A toy drone's rotor is turned through a small right-angle gear. This part holds motor and shaft in their places to each other.

All sizes are from the crossing of rotor axis (z, up) and motor axis (x).

- Motor: 8.5 × 20, front face at x = −9, put in from −x without screws. Its pinion is 4.5 across and ends at x = −4.
- Crown wheel: radius 5.9, back at z = −3.25.
- Lower bush: 3 mm outside, 2 long, with a 4 × 0.4 flange whose upper face is at z = −3.4.
- A cover with the upper bush closes it at z = 0.8 with a press fit.
- It sits in a drum of 10 mm inner radius, on a ring of outer radius 3.3 and inner radius 2.55 at z = −4.4. Toward −x the drum opens into a hollow arm, about 11 wide and 9.1 high inside, centred on the motor's axis. Room below the middle ends at z = −5.5. Three notches at 0, 120 and 240 degrees stop it turning; they are 3.8 wide down to z = −0.7 and 2.6 wide down to −2.9.
- Peak torque at the rotor is 4.9 mN m; the motor runs warm.
- One side core at most; 400,000 a year.

The teeth only mesh well if motor seat and bush bore stay true to each other, so one moulding forms both. PA6 takes the motor's warmth and is springy enough to grip the can.

The case is a cup 17.8 mm across with 0.6 mm walls. It parts on the motor's axis, and a single side core forms the motor's seat. Two jaws, 8 mm long, spring on the can, and a shoulder at x = −9 stops it. Their interference is 0.2 mm at the shoulder and, with the side core's draft, falls to 0.06 mm at x = −16, where the lead-in begins. Behind the shoulder a 5 mm passage lets the pinion through.

The bush presses into a 2.94 mm bore. Its boss reaches down to z = −5.4, for full length in the room there is.

Three stepped tabs reach radius 10.6 and fill the drum's notches. They carry the gear's reaction into the arm.

Windows between six spokes open the floor round the bush's seat, which saves mass.

CAD program (FreeCAD, mm):

```python
"""Gear case."""

import math

import FreeCAD as App
import Part
from FreeCAD import Vector

ARM_W = 12.5
ARM_H = 10.6
SEAM = 0.8
POD_R = 10.75
TABS, TAB_W, TAB_NECK, TAB_STEP, TAB_END = 3, 3.6, 2.4, -0.6, -2.8  # the gearbox keys into the drum's side
PINION_TIP_R = 2.25
CASE_R, CASE_WALL, CASE_FLOOR, SEAT_R = 8.9, 0.6, -4.4, 3.3
MOTOR_X, JAW_END, JAW_R, JAW_H = -9, -17, 5.05, 5.6  # two jaws spring on the can
MOTOR_D = 8.5
BUSH_D = 3
BUSH_L = 2
BUSH_FLANGE = 0.4
PRESS = 0.06
GRIP = 0.2

ORIGIN, X, Z = Vector(0, 0, 0), Vector(1, 0, 0), Vector(0, 0, 1)


def turned(points, axis):
    """A solid of revolution from the corners of its half profile."""
    return Part.Face(Part.makePolygon(points + points[:1])).revolve(ORIGIN, axis, 360)


def case_room():
    bore, floor = CASE_R - CASE_WALL, CASE_FLOOR + CASE_WALL
    points = [(0, floor), (bore - 0.3, floor), (bore - 0.06, floor + 0.3), (bore, -0.4), (bore, SEAM + 0.2),
              (bore + 0.08, ARM_H / 2), (0, ARM_H / 2)]
    return turned([Vector(x, 0, z) for x, z in points], Z)


def motor_room(length=15):
    """The motor's seat, with its shoulder and the way for the pinion."""
    seat, way = (MOTOR_D - GRIP) / 2, PINION_TIP_R + 0.25
    points = [(-7.4, 0), (-7.4, way), (MOTOR_X, way), (MOTOR_X, seat), (JAW_END + 1, seat + 0.07), (JAW_END, MOTOR_D / 2 + 0.1),
              (MOTOR_X - length, MOTOR_D / 2 + 0.1 + 0.012 * length), (MOTOR_X - length, 0)]
    return turned([Vector(x, y, 0) for x, y in points], X)


floor = CASE_FLOOR + CASE_WALL
points = [(0, floor - BUSH_L + BUSH_FLANGE), (BUSH_D / 2 + CASE_WALL, floor - BUSH_L + BUSH_FLANGE),
          (BUSH_D / 2 + CASE_WALL, CASE_FLOOR), (CASE_R - 0.6, CASE_FLOOR),
          (CASE_R - 0.06, CASE_FLOOR + 0.6), (CASE_R, 0), (CASE_R, SEAM), (0, SEAM)]
case = turned([Vector(x, 0, z) for x, z in points], Z)

solids = []
for start, high in ((JAW_END, JAW_H), (MOTOR_X, MOTOR_D)):  # the jaws, and the shoulder that they stand on
    length = -start - 6
    rod = Part.makeCylinder(JAW_R, length, Vector(start, 0, 0), X)
    solids.append(rod.common(Part.makeBox(length, ARM_W, high, Vector(start, -ARM_W / 2, -high / 2))))
for width, bottom in ((TAB_W, TAB_STEP), (TAB_NECK, TAB_END)):
    tab = Part.makeBox(2, width, SEAM - bottom, Vector(POD_R - 1.15 - 1, -width / 2, bottom))
    solids += [tab.rotated(ORIGIN, Z, i * 360 / TABS) for i in range(TABS)]
case = case.multiFuse(solids).removeSplitter()

case = case.cut(case_room())
case = case.cut(motor_room())

# windows between six spokes
base = Vector(0, 0, CASE_FLOOR)
windows = Part.makeCylinder(CASE_R - 1.4, CASE_WALL, base).cut(Part.makeCylinder(SEAT_R + 0.1, CASE_WALL, base))
spoke = Part.makeBox(CASE_R, 1.6, CASE_WALL, Vector(0, -0.8, CASE_FLOOR))
for i in range(6):
    windows = windows.cut(spoke.rotated(ORIGIN, Z, i * 60))
case = case.cut(windows)

# the bush's hole, countersunk from inside
sink_r = BUSH_D / 2 + 0.15
sink_h = sink_r / math.tan(math.radians(82 / 2))
case = case.cut(Part.makeCylinder((BUSH_D - PRESS) / 2, 3, Vector(0, 0, floor - 3)))
case = case.cut(Part.makeCone(0, sink_r, sink_h, Vector(0, 0, floor - sink_h)))

result = case.removeSplitter()
Part.show(result)
```
